Users lock the tilt of a stage light by hand with two of these, one at each end of its axis. Taking the steel washer it presses on as datum (16 mm outside diameter, 8.4 mm bore), a fixed M8 thread lies behind it, starting 15.1 mm and ending 23.1 mm below the knob's contact face. A hand torque of 2.5 N m has to produce about 1.6 kN of clamping force, again and again, at up to 40 °C indoors. The knob may stand out no more than 35 mm from the washer. With two on each light, 40,000 are needed a year.

The thread needs steel and the hand needs a large, light grip, so I mould glass-filled nylon (PA6-GF30) over a standard M8 x 35 hexagon bolt. The hexagon carries the torque. With the head seated 11 mm up in the hub, 24 mm of shank stands out, which fills all 8 mm of the fixed thread.

Four lobes, 56 mm across, turn 2.5 N m into a pair of finger forces of about 45 N. The scallops between them cut in to a 15 mm radius. Under the bolt's head the nylon carries 1.6 kN on 96 mm², about 17 MPa.

The top is domed and 21 mm high, within the 35 mm allowed. A solid knob would sink and cool slowly, so it is cored from behind to a 2.2 mm wall round a 17 mm hub. The lobes stop 9.5 mm short of the contact face, which leaves room for fingertips, and they have 1.5 degrees of draft.

The model, in FreeCAD:

```python
"""Knob."""

import math

import FreeCAD as App
import Part
from FreeCAD import Vector

KNOB_R, KNOB_WAIST, KNOB_SCALLOP, KNOB_HUB_D, KNOB_SKIRT, KNOB_H = 28, 15, 15, 17, (9.5, 17.5), 21
KNOB_WALL, BOLT_SEAT, BOLT_L = 2.2, 11, 35


def polar(r, angle, z=0):
    a = math.radians(angle)
    return Vector(r * math.cos(a), r * math.sin(a), z)


def lobe_wire(inset, z):
    """Outline of the four lobes; every arc keeps its centre whatever the inset."""
    pitch = KNOB_WAIST + KNOB_SCALLOP
    fillet = 3.5 - inset

    # fillet centres, from the knob's axis and from the scallop's
    near, far = KNOB_R - 3.5, KNOB_SCALLOP + 3.5
    turn = math.degrees(math.acos((near**2 + pitch**2 - far**2) / (2 * near * pitch)))
    skew = math.degrees(math.acos((far**2 + pitch**2 - near**2) / (2 * far * pitch)))
    mid = (skew - turn) / 2

    edges = []
    # the scallops lie at 45 degrees
    for a in (45, 135, 225, 315):
        c1 = polar(near, a - turn, z)
        c2 = polar(near, a + turn, z)
        p1 = c1 + polar(fillet, a - turn)
        p2 = c1 + polar(fillet, a + skew)
        p3 = c2 + polar(fillet, a - skew)
        p4 = c2 + polar(fillet, a + turn)
        p5 = polar(KNOB_R - inset, a + 90 - turn, z)
        edges += [
            Part.Arc(p1, c1 + polar(fillet, a + mid), p2).toShape(),
            Part.Arc(p2, polar(KNOB_WAIST - inset, a, z), p3).toShape(),
            Part.Arc(p3, c2 + polar(fillet, a - mid), p4).toShape(),
            Part.Arc(p4, polar(KNOB_R - inset, a + 45, z), p5).toShape(),
        ]
    return Part.Wire(edges)


def knob_form(inset):
    """Four lobes under a domed top; z = 0 is the hub's face."""
    height = KNOB_H + 0.5 - KNOB_SKIRT[0]
    draft = height * math.tan(math.radians(1.5))
    bottom = lobe_wire(inset, KNOB_SKIRT[0])
    top = lobe_wire(inset + draft, KNOB_SKIRT[0] + height)
    form = Part.makeLoft([bottom, top], True, True)

    # the dome drops by rise from its top to the rim at KNOB_R + 1
    rise = KNOB_H - KNOB_SKIRT[1]
    dome_r = ((KNOB_R + 1) ** 2 + rise**2) / (2 * rise)
    dome = Part.makeSphere(dome_r, Vector(0, 0, KNOB_H - inset - dome_r))
    return form.common(dome)


def knob_hub():
    cone = Part.makeCone(KNOB_HUB_D / 2, KNOB_HUB_D / 2 + 1, KNOB_H - 1.2)
    return cone.rotated(Vector(0, 0, 0), Vector(0, 0, 1), 20)


def make_bolt():
    # 6.5 from the axis to each flat, corners on the x axis
    corners = [polar(6.5 / math.cos(math.pi / 6), 60 * i) for i in range(6)]
    head = Part.Face(Part.makePolygon(corners + corners[:1])).extrude(Vector(0, 0, 5.3))
    shank = Part.makeCylinder(4, BOLT_L, Vector(0, 0, -BOLT_L))
    return head.fuse(shank)


result = (
    knob_form(0)
    .cut(knob_form(KNOB_WALL))  # cored from behind
    .fuse(knob_hub())
    .cut(make_bolt().translated(Vector(0, 0, BOLT_SEAT)))
)
Part.show(result)
```
